A pressure gauge must screw into an air-filled steel beam whose wall is only 4.76 mm thick, and this adapter joins them; 300 a year. The wall has an M16 × 1 thread, sealed by a nylon washer, 30 mm outside, 17 mm inside and 3 mm thick. The gauge has a G1/8 stud, 8 mm long, and beyond it a tip 2 mm long and 4 mm in diameter. It seals on a copper ring, 8 mm across and 2.8 mm thick, that needs a flat floor. The stud's shoulder should stay clear of the adapter. Pressure is 5.5 bar at most, and a spanner must hold the adapter while the gauge is tightened.

The gauge seals at the bottom of its hole, and the wall is too thin for such a hole. The adapter therefore carries the depth: a flange 5 mm thick outside, and a stud 9 mm long through washer and wall.

From the flange's face the hole is 9.8 mm deep, with the G1/8 thread in the first 8.4 mm. With the 2.8 mm ring on the floor, the stud goes in 7 mm and its shoulder stays 1 mm clear. The gauge's tip ends 0.8 mm above the floor. A 4.5 mm bore leads the air on.

The M16 stud has 6 mm left after the washer, so it fills the whole wall. Its thread relief, 2 mm wide, lies inside the washer and costs no thread in the steel. About 2.3 mm of metal remains between relief and gauge thread.

The flange matches the 30 mm washer, with two flats at 27 mm for the spanner. It is turned from aluminium bar, and the flats are milled.

The model, in build123d:

```python
"""Gauge bush."""

from build123d import *

EDGE = 0.5
RELIEF_W, RELIEF_DEPTH = 2, 0.8  # thread reliefs
PIPE = 9.73
PIPE_CORE = 8.8
BUSH_D = 30
BUSH_T = 5
BUSH_THREAD = 16
BUSH_L = 9
BUSH_AF = 27
BUSH_BORE = 4.5
BUSH_TAP_DEPTH = 8.4
BUSH_DEPTH = 9.8
UP = (Align.CENTER, Align.CENTER, Align.MIN)
DOWN = (Align.CENTER, Align.CENTER, Align.MAX)


def rims(part, d, *heights):
    """The circular edges of diameter d at these heights."""
    return [e for e in part.edges().filter_by(GeomType.CIRCLE)
            if abs(2 * e.radius - d) < 0.01 and any(abs(e.arc_center.Z - z) < 0.01 for z in heights)]


def collar(d, bore, h):
    with BuildPart() as ring:
        Cylinder(d / 2, h, align=UP)
        chamfer(rims(ring, d, 0, h), EDGE)
        Hole(bore / 2)
    return ring.part


def relief(d, z, depth=RELIEF_DEPTH, width=RELIEF_W):
    """The section of a groove in diameter d, from z upward."""
    with BuildSketch(Plane.XZ) as groove:
        with Locations((d / 2, z)):
            Rectangle(depth, width, align=(Align.MAX, Align.MIN))
    return groove.sketch


with BuildPart() as bush:  # G1/8 gauge port to EN 837, with a floor for the sealing ring
    add(collar(BUSH_D, BUSH_BORE, BUSH_T))
    Box(BUSH_AF, 2 * BUSH_D, BUSH_T, align=UP, mode=Mode.INTERSECT)
    Cylinder(BUSH_THREAD / 2, BUSH_L, align=DOWN)
    chamfer(rims(bush, BUSH_THREAD, -BUSH_L), EDGE)
    revolve(relief(BUSH_THREAD, -RELIEF_W), Axis.Z, mode=Mode.SUBTRACT)
    with Locations((0, 0, BUSH_T)):
        CounterBoreHole(BUSH_BORE / 2, PIPE_CORE / 2, BUSH_DEPTH)
        Hole(PIPE / 2, BUSH_TAP_DEPTH)

result = bush.part
```
